Main housing of a copper RJ45 module that plugs into a network switch. In mm: x from the centreline, y into the host from its stop, z up.
- Cage 14 x 8.95 inside, neighbours at 14.25 pitch. Body underside z 2.25, rear y 47.5, underside open 11.9 wide over the last 10.4.
- Plug 11.9 x 6.8, floor z 4.35, mouth y -18. Its latch needs 6.3 of width up to z 12.75 and catches at y -15.6 on shoulders 4.06 apart.
- A plastic jack insert forms the plug's floor and slides in from the front, joined to the board. Its foot is 11.7 wide and ends at y -5.1. The keel below is 9 wide, at z 2 at the mouth and rising 5 degrees to the rear. Two barbs snap into the housing's floor: x 3.1 to 4.3 on each side, y -17 to -16.2, 0.45 deep.
- Board 11.2 wide, underside z 4.5, pressed down at y 19.5. M1.6 screw at y 34.7 into a lid seated at z 9.9.
- The lid brings side contact fingers: y 3.7 to 10.2, z 5.3 to 7.4.
- Handle pin 1.2 thick at y -19.7, z 1.6. The handle opens by 90 degrees, to a stop on the housing. Shut, it is held by a pip 1 thick inside each arm, at x ±6.2, y -18.65, z 11.3 to 11.9.
- Latch rocker on 1.4 stubs, y -8.5, z 1.3, out to x ±3.7, fitted from below with a leaf spring 11.4 wide and a cover plate; 90 N rearwards.
- Conductive outside. 200,000 a year.

The housing has to screen, carry a latch and a hinge, and still leave room for the board in a 14 mm cage. Hot-chamber zinc casting does this with side walls from 0.8 mm at the floor to 0.6 at the seam, plated with copper and nickel. The tray opens upwards and one slide forms the jack from the front, drafted 0.5 degrees.

The rocker's seats open downwards so that its stubs drop in. Each takes 45 N over about 0.95 x 1.4 mm, or 34 MPa. Four cast pegs are staked over the cover plate, so no screws are needed there.

The side windows are open at the top, because the fingers stand proud and must come down with the lid. Two ledges at y 16.5 to 22.5 support the board where it is pressed. Two lugs are drilled for the pin from one side; the hole stops inside the far lug, so the pin can't pass through.

CAD program (FreeCAD, mm):

```python
"""Base."""

import FreeCAD as App
import Part
from FreeCAD import Vector
from math import radians, sqrt, tan

GAP, FIT, PLAY = 0.05, 0.1, 0.15  # at seams; round mouldings; at running fits
DRAFT, CORE_DRAFT = 0.5, 1  # on the outside and in the jack; in the tray
FRONT, FACE, REAR, HEIGHT = -21.5, -18, 47.5, 13.35
BELLY, BODY_H = 2.25, 8.55
NOSE_W, BODY_W, WAIST = 13.8, 13.6, (11.6, 14)  # widths at z = 0, before draft
NOSE_BACK, NOSE_CORNER, NOSE_FLAT, NOSE_LEAN = -3.1, -4.5, 6.8, 0.3
TOP_LEAD, BELLY_LEAD = (4, 1.4), (4.5, 1.25)  # rear chamfers: length, depth
EDGE_R, CHIN_R = 0.25, 0.4
OPEN_Y = REAR - 10.4  # SFP: open underneath from here on, 11.9 wide or more
WALL, FLOOR, TRAY_W, INSIDE_R, LEDGE_X, GUIDE_Y = 0.8, 2.95, 12.2, 0.3, 5.15, 33
SEAM, COVER_Y, HEEL_Z = 9.9, (-0.3, 46.9), 8.5
WINDOW_Y = (3.7, 10.2)
SIDE_WINDOW_Z = (5.3, 7.4)
SLANT = 0.9
RIB_T = 0.65
KEY_Y, KEY_Z, BULKHEAD_T, BULKHEAD_DRAFT = (1.6, 2.05), 9.3, 1, 2  # keys and bulkhead tie the base together over its windows
JACK_W, JACK_H, JACK_Z = 11.9, 6.8, 4.35
LATCH_SLOT, LATCH_NECK, LATCH_ROOF, LATCH_LEAD = 6.3, 4.06, JACK_Z + 8.4, (1.5, 0.25)
CATCH_Y, LATCH_WINDOW_Y = FACE + 2.4, -12.2
PLUG_STOP = CATCH_Y + 6.1
TROUGH_Z = 2
TROUGH_SLOPE = 5
KEEL_X = 4.5
JACK_BACK = -5.6
INSERT_BACK = -5.1
STOP_Z = 3.6
BARB_X = (3.1, 4.3)
BARB_L = 0.8
BARB_ROOM = 0.2
HINGE_Y = -19.7
HINGE_Z = 1.6
SILL_Z = (2.8, 3.9)
EYE_X, LUG_X, LUG_Z = 4.85, 5.75, 2.7
PIN_HOLE = 1.25
PIN_DEPTH = 12.8
PIP_Y, PIP_Z, PIP_R, PIP_H, PIP_BITE = -18.65, (11.3, 11.9), 0.5, 0.25, 0.1  # detent: each arm springs aside by the bite
PIVOT_Y, PIVOT_Z, STUB_D, STUB_X = -8.5, 1.3, 1.4, (2.05, 3.7)
ROCKER_W = 5.2
CRANK_Y = (-3, -2)
TAIL_LEAD = 0.4
POST_Y = REAR - 45
POST_L = 2.6
PLATE_T, ROOF_T, POCKET_X, POCKET_Y = 0.6, 0.6, 6.05, (FACE + WALL, -10.2)
PEG_X, PEG_Y, PEG_D = 4.3, (-14.5, -6), 1.4
PEG_HEAD, PEG_SINK = 2.1, 0.3  # as staked
BOARD_Z = BELLY + 2.25
BOARD_W = 11.2
PHY_AT = (1.2, 19.5)
PHY_W = 6
SCREW_Y = 34.7
SCREW_Z = 3.65
SCREW_CLEAR = 1.8
BOSS_D = 3.2
SCREW_HEAD = 3.2
TOP = BELLY + BODY_H
CHANNEL_X = ROCKER_W / 2 + PLAY
LUG_Y = HINGE_Y - (SILL_Z[0] - HINGE_Z)  # the open bail stops against the lugs' front
PIP_X = JACK_W / 2 - PIP_H + PIP_R
ROCKER_END = POST_Y + POST_L + TAIL_LEAD
SLOPE = tan(radians(DRAFT))
PEGS = [(s * PEG_X, y) for y in PEG_Y for s in (-1, 1)]


def both(half):
    """An outline from its right half."""
    return half + [(-x, y) for x, y in reversed(half)]


def sides(x0, x1):
    """A span in x, and its mirror image."""
    return [(x0, x1), (-x1, -x0)]


def block(x, y, z):
    """A box over three spans."""
    return Part.makeBox(x[1] - x[0], y[1] - y[0], z[1] - z[0], Vector(x[0], y[0], z[0]))


def across(outline, x):
    """A side view, extruded over a span in x."""
    wire = Part.makePolygon([Vector(x[0], y, z) for y, z in outline + outline[:1]])
    return Part.Face(wire).extrude(Vector(x[1] - x[0], 0, 0))


def upright(outline, z):
    """A plan view, extruded over a span in z."""
    return leaning(outline, z[0], (0, 0, z[1] - z[0]))


def leaning(outline, z, direction):
    """A plan view at a level, extruded along a slanting vector."""
    wire = Part.makePolygon([Vector(x, y, z) for x, y in outline + outline[:1]])
    return Part.Face(wire).extrude(Vector(*direction))


def trough(y):
    """Height of the sloping trough in the nose's floor."""
    return TROUGH_Z + (y - FACE) * tan(radians(TROUGH_SLOPE))


def pocket_roof(y):
    """Under the trough, and level behind the rear pegs."""
    return trough(min(y, PEG_Y[1])) - ROOF_T


def over(floor, ys, z):
    """The side view of what lies between a sloping face and a level."""
    return [*[(y, floor(y)) for y in ys], (ys[-1], z), (ys[0], z)]


def cover_side(gap=0):
    """The cover's side view, down to its seam with the base: key, tab over the window, heel."""
    (y0, y1), (w0, w1), tab_z = COVER_Y, WINDOW_Y, SIDE_WINDOW_Z[1]
    return [(y0 - gap, TOP + GAP), (y0 - gap, KEY_Z), (KEY_Y[0], KEY_Z), (KEY_Y[1], SEAM), (w0 - SLANT - gap, SEAM), (w0 - gap, tab_z),
            (w1 + gap, tab_z), (w1 + SLANT + gap, SEAM), (REAR - TOP_LEAD[0], SEAM), (y1 + gap, HEEL_Z - gap), (y1 + gap, TOP + GAP)]


def plate_outline(gap=0):
    """The latch plate's plan, without its slot."""
    x, y, tail, corner = POCKET_X - GAP + gap, POCKET_Y[0] + GAP - gap, CHANNEL_X - GAP + gap, NOSE_CORNER - WALL / 2
    return both([(x, y), (x, corner), (tail, corner + x - tail), (tail, gap)])


def is_long(edge):
    """Whether an edge runs lengthwise along the outside."""
    return abs(edge.CenterOfMass.x) > TRAY_W / 2 and abs(edge.tangentAt(edge.FirstParameter).y) > 0.99


def shell():
    """The outside that base and cover share."""
    flat, side, lean = NOSE_FLAT / 2, NOSE_W / 2, HEIGHT * SLOPE
    plan = both([(side, FRONT), (side, WAIST[0]), (BODY_W / 2, WAIST[1]), (BODY_W / 2, REAR)])
    # Each side and the rear lean inwards by the draft
    body = across([(FRONT, 0), (REAR, 0), (REAR - lean, HEIGHT), (FRONT, HEIGHT)], (-NOSE_W, NOSE_W))
    for s in (-1, 1):
        body = body.common(leaning(plan, 0, (s * lean, 0, HEIGHT)))
    view = across([(LUG_Y, 0), (0, 0), (0, BELLY), (REAR - BELLY_LEAD[0], BELLY), (REAR, BELLY + BELLY_LEAD[1]),
                   (REAR, TOP - TOP_LEAD[1]), (REAR - TOP_LEAD[0], TOP), (NOSE_BACK, TOP), (NOSE_BACK - NOSE_LEAN, HEIGHT),
                   (FACE, HEIGHT), (FACE, LUG_Z), (LUG_Y, LUG_Z)], (-NOSE_W, NOSE_W))
    lug_edge = Vector(0, LUG_Y, LUG_Z)
    view = view.makeFillet(LUG_Z - HINGE_Z, [e for e in view.Edges if (e.CenterOfMass - lug_edge).Length < GAP])
    body = body.common(view)
    # The nose's rear corners are cut off, above and below the body; between the lower cuts stands the hard stop
    for s in (-1, 1):
        body = body.cut(leaning([(s * side, NOSE_CORNER), (s * flat, NOSE_BACK), (s * flat, 0), (s * side, 0)],
                                TOP, (0, -2 * NOSE_LEAN, 2 * (HEIGHT - TOP))))
        body = body.cut(upright([(s * side, NOSE_CORNER), (s * flat, NOSE_CORNER + side - flat), (s * flat, WALL), (s * side, WALL)], (0, BELLY)))
    body = body.removeSplitter()
    body = body.makeFillet(EDGE_R, [e for e in body.Edges if is_long(e) and e.CenterOfMass.z > TOP - GAP])
    return body.makeFillet(CHIN_R, [e for e in body.Edges if is_long(e) and e.CenterOfMass.z < GAP])


def jack_core():
    """The room inside the nose: plug, latch slot, and the way through to the tray. It has the standard's sizes at the plug's stop."""
    grow = (PLUG_STOP - FACE) * SLOPE
    # Lead-in for the plug's latch
    room = across([(FACE, JACK_Z), (FACE + LATCH_LEAD[0], JACK_Z), (FACE + LATCH_LEAD[0], LATCH_ROOF), (FACE, LATCH_ROOF + LATCH_LEAD[1])],
                  (-LATCH_SLOT / 2, LATCH_SLOT / 2))
    for width, roof, end in ((JACK_W, JACK_Z + JACK_H + grow, JACK_BACK), (LATCH_SLOT, LATCH_ROOF + grow, JACK_BACK),
                             (JACK_W, SEAM + FIT + (COVER_Y[0] - FACE) * SLOPE, COVER_Y[0])):
        x, inset = width / 2 + grow, (end - FACE) * SLOPE
        room = room.fuse(Part.makeWedge(-x, FACE, FLOOR, FLOOR + inset, inset - x,
                                        x, end, roof, roof - inset, x - inset))
    # Trough for the insert's keel, and two ribs that stop its foot
    room = room.fuse(across(over(trough, (FACE, JACK_BACK), JACK_Z), (-KEEL_X - FIT, KEEL_X + FIT)))
    for x in sides(LEDGE_X, NOSE_W / 2):
        room = room.cut(block(x, (INSERT_BACK, 0), (0, STOP_Z)))
    return room.removeSplitter()


nib_x, bulkhead = PIP_X - 2 * PIP_R + PIP_BITE, OPEN_Y - BULKHEAD_T
ledge = (PHY_AT[1] - PHY_W / 2, PHY_AT[1] + PHY_W / 2)
nib_y = PIP_Y - sqrt((2 * PIP_R) ** 2 - (PIP_X - nib_x) ** 2)

base = shell().cut(jack_core())
# T-slot in the roof, whose shoulders catch the plug's latch
base = base.cut(upright(both([(LATCH_NECK / 2, FACE), (LATCH_NECK / 2, CATCH_Y), (LATCH_SLOT / 2, CATCH_Y), (LATCH_SLOT / 2, LATCH_WINDOW_Y)]),
                        (TOP, HEIGHT)))
# Tray: open to the cover above, to the fingers at the sides, and to the host's connector at the rear
base = base.cut(across(cover_side(GAP), (-NOSE_W, NOSE_W)))
base = base.cut(block((-NOSE_W, NOSE_W), (WINDOW_Y[0] - GAP, WINDOW_Y[1] + GAP), SIDE_WINDOW_Z))
for y0, y1, z in ((COVER_Y[0] - GAP, OPEN_Y, FLOOR), (OPEN_Y, REAR, 0)):
    outline = both([(TRAY_W / 2 - (SEAM - z) * tan(radians(CORE_DRAFT)), z), (TRAY_W / 2, SEAM)])
    wire = Part.makePolygon([Vector(px, y0, pz) for px, pz in outline + outline[:1]])
    tray = Part.Face(wire).extrude(Vector(0, y1 - y0, 0))
    corners = [e for e in tray.Edges if e.CenterOfMass.z < z + GAP and abs(e.CenterOfMass.x) > GAP]
    base = base.cut(tray.makeFillet(INSIDE_R, corners))
# Bulkhead, ledges with a lead-in, and screw boss under the board
base = base.fuse(block((-TRAY_W / 2, TRAY_W / 2), (bulkhead, OPEN_Y), (BELLY, BOARD_Z - PLAY)))
for x in sides(LEDGE_X, TRAY_W / 2):
    base = base.fuse(across([(ledge[0] - BOARD_Z + FLOOR, FLOOR), (ledge[1], FLOOR), (ledge[1], BOARD_Z), (ledge[0], BOARD_Z)], x))
boss = Vector(0, SCREW_Y, BELLY)
base = base.fuse(Part.makeCylinder(SCREW_HEAD / 2 + FIT + RIB_T, BOARD_Z - PLAY - BELLY, boss))
base = base.fuse(Part.makeCylinder(BOSS_D / 2, BOARD_Z - BELLY, boss))
base = base.cut(Part.makeCylinder(SCREW_CLEAR / 2, BOARD_Z - BELLY, boss))
base = base.cut(Part.makeCylinder(SCREW_HEAD / 2 + FIT, SCREW_Z - BELLY, boss))
# Two guides centre the card edge; the cover's bulkhead bears on their rear ends
for x in sides(BOARD_W / 2 + GAP, TRAY_W / 2):
    base = base.fuse(across([(GUIDE_Y, FLOOR), (bulkhead + (SEAM - FLOOR) * tan(radians(BULKHEAD_DRAFT)), FLOOR),
                             (bulkhead, SEAM), (GUIDE_Y + PLAY, SEAM)], x))
# Two lugs carry the bail's pin, each with a round eye on its inner side
base = base.cut(block((-LUG_X, LUG_X), (FRONT, FACE), (0, LUG_Z)))
for x in sides(EYE_X, LUG_X):
    eye = block(x, (LUG_Y, FACE), (0, LUG_Z))
    front = [e for e in eye.Edges if e.CenterOfMass.y < LUG_Y + GAP and abs(e.tangentAt(e.FirstParameter).x) > 0.99]
    base = base.fuse(eye.makeFillet(LUG_Z - HINGE_Z, front))
base = base.cut(Part.makeCylinder(PIN_HOLE / 2, PIN_DEPTH, Vector(NOSE_W / 2, HINGE_Y, HINGE_Z), Vector(-1, 0, 0)))
# Two nibs over the jack, behind whose heads the bail's pips snap
for s in (-1, 1):
    shank = s * (nib_x + PIP_R - 2 * PIP_BITE)
    base = base.fuse(upright([(s * (nib_x - 2 * PIP_R), FACE), (s * (nib_x - PIP_R), nib_y), (shank, nib_y), (shank, FACE)], PIP_Z))
    base = base.fuse(Part.makeCylinder(PIP_R, PIP_Z[1] - PIP_Z[0], Vector(s * nib_x, nib_y, PIP_Z[0])))
# Pockets for plate, spring and rocker, with a window for its tail and the seats of its stubs
base = base.cut(upright(plate_outline(GAP), (0, PLATE_T)))
pocket = across(over(pocket_roof, POCKET_Y, 0), (-POCKET_X, POCKET_X))
pocket = pocket.fuse(across(over(pocket_roof, (FACE, PEG_Y[1], 0), 0), (-CHANNEL_X, CHANNEL_X))).removeSplitter()
pocket = pocket.makeFillet(INSIDE_R, [e for e in pocket.Edges if e.BoundBox.ZMin > PLATE_T and abs(e.CenterOfMass.x) > GAP])
base = base.cut(pocket)
base = base.cut(block((-CHANNEL_X, CHANNEL_X), (CRANK_Y[0] - 2 * GAP, ROCKER_END + PLAY), (0, BOARD_Z)))
seat_x, seat_r = STUB_X[1] + PLAY, (STUB_D + PLAY) / 2
seat_front, seat_rear = Vector(-seat_x, PIVOT_Y - seat_r, PIVOT_Z), Vector(-seat_x, PIVOT_Y + seat_r, PIVOT_Z)
seat_sides = Part.makePolygon([seat_front, Vector(-seat_x, PIVOT_Y - seat_r, 0), Vector(-seat_x, PIVOT_Y + seat_r, 0), seat_rear])
seat_round = Part.Arc(seat_rear, Vector(-seat_x, PIVOT_Y, PIVOT_Z + seat_r), seat_front).toShape()
base = base.cut(Part.Face(Part.Wire(seat_sides.Edges + [seat_round])).extrude(Vector(2 * seat_x, 0, 0)))
# Two windows for the insert's barbs
for x in sides(BARB_X[0] - FIT, BARB_X[1] + FIT):
    base = base.cut(block(x, (POCKET_Y[0], POCKET_Y[0] + BARB_ROOM + BARB_L + FIT), (0, FLOOR)))
# Four pegs, staked into the latch plate over an anvil in the empty jack
for x, y in PEGS:
    peg_r, peg_top = PEG_D / 2 + GAP, pocket_roof(y) + PLAY
    peg = Part.makeCone(PEG_HEAD / 2, peg_r, PEG_SINK, Vector(x, y, 0))
    peg = peg.fuse(Part.makeCylinder(peg_r, peg_top - PEG_SINK, Vector(x, y, PEG_SINK)))
    base = base.fuse(peg)

result = base.removeSplitter()
Part.show(result)
```
